A robot's lower arm is a welded aluminium box that swings at its lower end on a 30 mm steel pin, and this piece joins the two. The arm's side plates are 8 mm thick and 80 mm apart over their outer faces; beyond them, the flanges of two bronze bushes in the turret face each other 96 mm apart and guide the arm sideways. The pin has to turn with the arm, not in it, and come out for service; it has a flat at its middle, reachable from the arm's rear. The arm's actuator loads the joint with 7 kN, friction in the bushes tries to turn the pin with some 15 N m, and 25 robots are built a year.

One tube through both plates keeps the pin supported right up to the bushes and gives the plates a common axis. I turn it from 6061, so that it welds to the arm.

It is 95.5 mm long, which leaves 0.5 mm of end play between the flanges. Its ends stand 7.75 mm outside the plates, enough for a weld all round without touching the bushes. The outside is 54 mm, so the wall is 12 mm thick: it stays round under the weld and has depth for a thread.

Welding would pull a finished bore out of line. The hub therefore starts with a pilot hole, and the 30 mm bore is reamed once the arm is welded.

A radial M8 thread at the middle takes a set screw, which bears on the pin's flat. Its 5.5 mm tip has to press with at most 15 / 0.00275 = 5.5 kN to hold 15 N m, and slackening it frees the pin.

CAD program (OpenSCAD, mm):

```openscad
// Shoulder hub.

$fn = 96;

eps = 0.01;
LEAD_IN = 0.5;
SHOULDER_BUSH = [30, 38, 20, 46, 4];
CHEEK_Z = 52;
SHOULDER_HUB_D = 54;
SHOULDER_PLAY = 0.5;  // end play between the bushes

half = CHEEK_Z - SHOULDER_BUSH[4] - SHOULDER_PLAY / 2;

// Half section of a tube about z = 0, with chamfered corners.
module section(outer_d, inner_d, half, outer_chamfer, inner_chamfer) {
    ro = outer_d / 2;
    ri = inner_d / 2;
    polygon([
        [ri + inner_chamfer, -half],
        [ro - outer_chamfer, -half],
        [ro, -half + outer_chamfer],
        [ro, half - outer_chamfer],
        [ro - outer_chamfer, half],
        [ri + inner_chamfer, half],
        [ri, half - inner_chamfer],
        [ri, -half + inner_chamfer]
    ]);
}

difference() {
    rotate_extrude()
        section(SHOULDER_HUB_D, SHOULDER_BUSH[0], half, 1, LEAD_IN);

    // Radial hole through one wall, into the bore.
    translate([SHOULDER_HUB_D / 2 + eps, 0, 0])
        rotate([0, -90, 0])
            cylinder(d = 8, h = SHOULDER_HUB_D / 2 + eps);
}
```
